An upright plastic shell rises from the sloping cover of a medical cart. In front, a gap of up to 44 mm shows between them. This part closes it.

Datum: floor level under the column's centre; x runs rearward.
- Cover's top: a plane rising 14.5° to the rear, at z 222 where x is 123
- Shell outline: a front half-circle of radius 148 about x 30, then sides that open rearward by 1.5°
- Shell's lower edge: z 204 at the very front, z 190 from x −85 rearward
- The shell is lowered in afterwards and must not rub
- Cover's front: x −182; its upper edge is rounded at a radius of 42, so the plane ends at x −151
- No load but knocks from shoes; flame-retardant to V0; wiped with mild detergent
- 150 a year

The part has to sit on a slope and end level round a shell, so it is a tapered collar cut off by the cover's plane. Its top lies at z 214, 10 mm above the shell's highest lower edge, which hides that edge wherever the cover doesn't. In front it is 64 mm high, and its foot reaches 3 mm past the plane on to the cover's rounding, which has fallen by only 0.1 mm there; the glue fills that. Rearward the cover rises to meet it, and I end it near x 62, where only about 8 mm is left.

The foot spreads to a radius of 178 mm and the top draws in to 156 mm, leaving a ledge 7 to 8 mm wide round the shell's half-circle, which narrows to 4 mm at the skirt's two ends. The seam to the shell is 0.6 mm, and that opening widens downward by 0.7°, so the shell doesn't rub and the mould's core releases.

Moulded ABS V0 allows a wall of 3 mm on top and about 4 mm on the flank, closed ends and that narrow seam, which formed sheet would not. The mould opens straight up and down without slides. The skirt is painted and glued to the cover.

The part in CadQuery (millimetres):

```python
"""Skirt."""

from math import cos, radians, sin, tan
import cadquery as cq

WALL, DRAFT = 3, 0.7  # of the moulded covers
SEAM = 0.6  # between two covers
CHASSIS_SLOPE, CHASSIS_DECK, CHASSIS_KNEE = 14.5, 222, 123
SHELL_FRONT = -118
SHELL_R = 148
SHELL_REAR = 123
SHELL_DRAFT = 1.5  # the sides open to the rear instead of closing in
SHELL_X = SHELL_FRONT + SHELL_R
SKIRT_TOP, SKIRT_X, SKIRT_R, SKIRT_LEDGE, SKIRT_END = 214, 24, 179, 7, 62


def polar(r, angle):
    return r * cos(radians(angle)), r * sin(radians(angle))


def sloped(x, z, rise):
    """The plane through (x, z) that rises toward +x by an angle."""
    c, s = polar(1, rise)
    return cq.Plane(origin=(x, 0, z), xDir=(c, 0, s), normal=(-s, 0, c))


def keep_below(body, plane):
    return body.cut(cq.Workplane(plane).rect(1000, 1000).extrude(1000))


def keep_above(body, plane):
    return body.cut(cq.Workplane(plane).rect(1000, 1000).extrude(-1000))


CHASSIS_TOP = sloped(CHASSIS_KNEE, CHASSIS_DECK, CHASSIS_SLOPE)


def shell_plan(inset, z):
    dx, y = polar(SHELL_R - inset, 90 + SHELL_DRAFT)
    end = y + (SHELL_REAR - SHELL_X - dx) * tan(radians(SHELL_DRAFT))
    return (
        cq.Workplane("XY", origin=(0, 0, z))
        .moveTo(SHELL_X + dx, y)
        .threePointArc((SHELL_FRONT + inset, 0), (SHELL_X + dx, -y))
        .lineTo(SHELL_REAR, -end)
        .lineTo(SHELL_REAR, end)
        .close()
        .val()
    )


def skirt_cone(inset):
    foot = CHASSIS_DECK + (SKIRT_X - SKIRT_R - CHASSIS_KNEE) * tan(radians(CHASSIS_SLOPE))
    circles = [
        cq.Wire.makeCircle(r - inset, cq.Vector(x, 0, z - inset), cq.Vector(0, 0, 1))
        for x, r, z in (
            (SKIRT_X, SKIRT_R - 1, foot - 3),
            (SKIRT_X, SKIRT_R - 1.1, foot + 3),
            (SHELL_X + 1, SHELL_R + SKIRT_LEDGE + 1, SKIRT_TOP),
        )
    ]
    return cq.Workplane(obj=cq.Solid.makeLoft(circles, True))


def skirt_body(inset):
    body = skirt_cone(inset)
    if not inset:
        body = body.faces(">Z").edges().fillet(3)
    return keep_below(body, sloped(SKIRT_END - inset, SKIRT_TOP, -80))


def shell_room():
    """The shell's place in the skirt, which widens downward by the draft."""
    plans = [shell_plan(z * tan(radians(DRAFT)) - SEAM, SKIRT_TOP + z) for z in (-100, 40)]
    return cq.Workplane(obj=cq.Solid.makeLoft(plans))


skirt = skirt_body(0).cut(skirt_body(WALL))
skirt = keep_above(skirt, CHASSIS_TOP).cut(shell_room())

result = skirt
```
